The cover over the battery bay, low on a humanoid robot's back. It comes off at every battery change. Datum: the rear edges of the trunk's two side plates, at the height of the battery's bar.

- The side plates are centred 83 mm to each side. Their rear edges have M4 threads, 26 and 70 up.
- The bar lies across them: 178 wide, 24 high, 8 deep with its screw heads.
- The battery's plug, 36 wide, is centred 48 up and stands 14 out. Its leads go upward.
- A 9 mm cable runs down the outside of each plate, up to 13 out from it. Its middle lies 20 ahead of the plate's rear edge beside the bar, and 26 ahead at 75 up.
- The back cover begins 92.6 up, about 232 wide and 35 behind the plates; the door continues its shape.
- Side covers begin 42 up. Their rear edges slope from 19 ahead of the plates' rear edges there to 8 ahead at 92 up.
- Ten a year, with frequent handling.

The door continues the back cover's surface, so I cut both from the same curved body and leave 0.6 mm between them. It is 116 high and narrows from about 232 at the top to 204 at the bottom. It is printed in PA12 powder, 2.5 mm thick, and painted; at ten a year a mould would cost more than all the doors.

It stands 24 to 35 behind the side plates, which leaves room for the plug. Top and bottom are open, so the leads run up behind the back cover without a hole. The sides wrap forward 20 mm round the plates, and their edges slope with those of the side covers. Beside the bar they cover only about half the width of the leg cables; from 42 up the side covers hide the rest.

Four pillars, 13 across, reach in to the plates' edges. M4 x 20 screws hold 14 mm of nylon there, with their heads sunk in the pillars. The lower pair starts 7.5 mm above the bar, so the door pulls straight back while the battery stays fixed.

CAD program (CadQuery, mm):

```python
"""Battery door. x = 0 is the robot's middle, +y looks back and +z up; the brief's datum lies at y = 100, z = 292."""

import math
import cadquery as cq

CLEARANCE = 4.5
COUNTERBORE = 8
BOSS = 13
COVER_WALL = 2.5
SIDE_X = (79, 87)
SIDE_BACK = 100


def evenly(rows, step=12):
    """Rows at even steps, on curves that pass through the given ones and never overshoot them."""
    gaps = [math.hypot(b[0] - a[0], max(abs(v - u) for u, v in zip(a[1:5], b[1:5]))) for a, b in zip(rows, rows[1:])]
    rates = [[(v - u) / h for u, v in zip(a, b)] for a, b, h in zip(rows, rows[1:], gaps)]
    slopes = [rates[0], *([2 * p * q / (p + q) if p * q > 0 else 0 for p, q in zip(a, b)] for a, b in zip(rates, rates[1:])), rates[-1]]
    out, count = [], max(round(sum(gaps) / step), 4)
    for i in range(count + 1):
        s, k = i * sum(gaps) / count, 0
        while k < len(gaps) - 1 and s > gaps[k]:
            s, k = s - gaps[k], k + 1
        t, h = s / gaps[k], gaps[k]
        out.append([(1 + 2 * t) * (1 - t) ** 2 * a + t * (1 - t) ** 2 * h * p + t * t * (3 - 2 * t) * b + t * t * (t - 1) * h * q
                    for a, b, p, q in zip(rows[k], rows[k + 1], slopes[k], slopes[k + 1])])
    return out


def skin(rows, wall=0.0, ends=(-1, -1), step=16):
    """A body lofted along z through bevelled sections (z, x0, x1, y0, y1, front bevel in x and y, rear bevel in x and y, corner radius).
    With wall: the room inside it; ends: how far the room stops short of the first and last row (negative: it runs out)."""
    line = evenly(rows, step)
    if wall:
        for end, beside, short in ((0, 1, ends[0]), (-1, -2, ends[1])):
            gap = abs(line[beside][0] - line[end][0])
            line[end] = [u + short / gap * (v - u) for u, v in zip(line[end], line[beside])]
    wires = []
    for k, (z, *sides, fx, fy, bx, by, r) in enumerate(line):
        a, b = line[max(k - 1, 0)], line[min(k + 1, len(line) - 1)]
        x0, x1, y0, y1 = (v + (-1) ** i * wall * min(math.hypot(1, (b[i + 1] - a[i + 1]) / (b[0] - a[0])), 2) for i, v in enumerate(sides))
        fx, fy, bx, by = (v * (1 - 0.55 * wall / max(w, v)) for v, w in ((fx, fy), (fy, fx), (bx, by), (by, bx)))
        corners = [(x0, y0 + fy), (x0 + fx, y0), (x1 - fx, y0), (x1, y0 + fy), (x1, y1 - by), (x1 - bx, y1), (x0 + bx, y1), (x0, y1 - by)]
        section = cq.Face.makeFromWires(cq.Wire.makePolygon([cq.Vector(x, y, z) for x, y in corners], close=True))
        wires.append(section.fillet2D(max(r - wall, 1), section.Vertices()).outerWire())
    return cq.Workplane(obj=cq.Solid.makeLoft(wires))


SIDE_MIDDLE = sum(SIDE_X) / 2
BOLT_Z = (318, 362)
GRIP = 14
BACK_ROWS = [(268, -102, 102, 20, 124, 9, 9, 16, 18, 10), (340, -110, 110, 20, 130, 9, 9, 17, 20, 10), (440, -124, 124, 20, 141, 9, 9, 19, 22, 10), (560, -130, 130, 20, 150, 9, 9, 20, 24, 10),
             (630, -126, 126, 20, 148, 9, 9, 20, 24, 10), (680, -106, 106, 20, 141, 9, 9, 17, 20, 10)]
DOOR_TOP = 384
# The front edge leans back from (80, 330) towards (112, 470)
TOP_FRONT = 80 + (112 - 80) * (DOOR_TOP - 330) / (470 - 330)


def pillars(d, y0, y1):
    """Cylinders on the axes of the four door bolts, from y0 to y1."""
    return (
        cq.Workplane("XZ", origin=(0, y0, sum(BOLT_Z) / 2))
        .rarray(2 * SIDE_MIDDLE, BOLT_Z[1] - BOLT_Z[0], 2, 2)
        .circle(d / 2)
        .extrude(y0 - y1)
    )


back_side = (
    cq.Workplane("YZ")
    .polyline([(80, 260), (170, 260), (170, DOOR_TOP), (TOP_FRONT, DOOR_TOP), (80, 330)])
    .close()
    .extrude(150, both=True)
    .edges(cq.selectors.NearestToPointSelector((0, 80, 330)))
    .fillet(20)
)

# The room inside the door leaves the bosses standing
head = SIDE_BACK + GRIP
room = skin(BACK_ROWS, COVER_WALL, (-1, COVER_WALL)).cut(pillars(BOSS, SIDE_BACK, head + 40))

result = (
    skin(BACK_ROWS)
    .intersect(back_side)
    .cut(room)
    .cut(pillars(CLEARANCE, SIDE_BACK, head))
    .cut(pillars(COUNTERBORE, head, head + 40))
)
```
